On top of a lifting boom an energy chain, 72 mm wide and 32 mm high, rolls itself out and back as the boom telescopes, and its lower run must not wander off sideways when the machine leans or brakes. Measured forwards from the boom's pivot, this run lies on the steel boom tube from about 90 mm to a fixed end bracket at 1,000 to 1,060 mm. A measuring unit occupies the tube behind −48 mm. The tube is 110 mm wide with 12 mm corner radii, which leaves 43 mm of flat on each side of its middle. Only the weight of the chain and its four hoses pushes sideways. One guide is needed on each side, so 300 a year, in rain and dust.

The chain needs a low fence and no floor, since the boom tube already is one. Each guide is a plain strip of S235, laser-cut, welded upright to the tube and coated with it.

Its length is 1,060 mm, from the pivot to the front end of the fixed bracket. It thus covers the whole lower run, and stops short of the measuring unit.

The thickness follows from the room on the tube. The chain takes 36 mm on each side of the middle and needs about 2 mm of play, so the strip starts at 38 mm. The flat ends at 43 mm. A 4 mm strip stands wholly on the flat, where it can be welded without a gap at the corner radius.

At 25 mm high it reaches well past the middle of the 32 mm links, so they cannot climb over it, and the upper run still rolls down between the strips freely.

The part in CadQuery (millimetres):

```python
"""Chain guide."""

import cadquery as cq

CHAIN_FIXED = 1000
CHAIN_END = (60, 6)
CHAIN_GUIDE = (CHAIN_FIXED + CHAIN_END[0], 25, 4)

result = cq.Workplane("XY").box(*CHAIN_GUIDE, centered=(True, True, False))
```
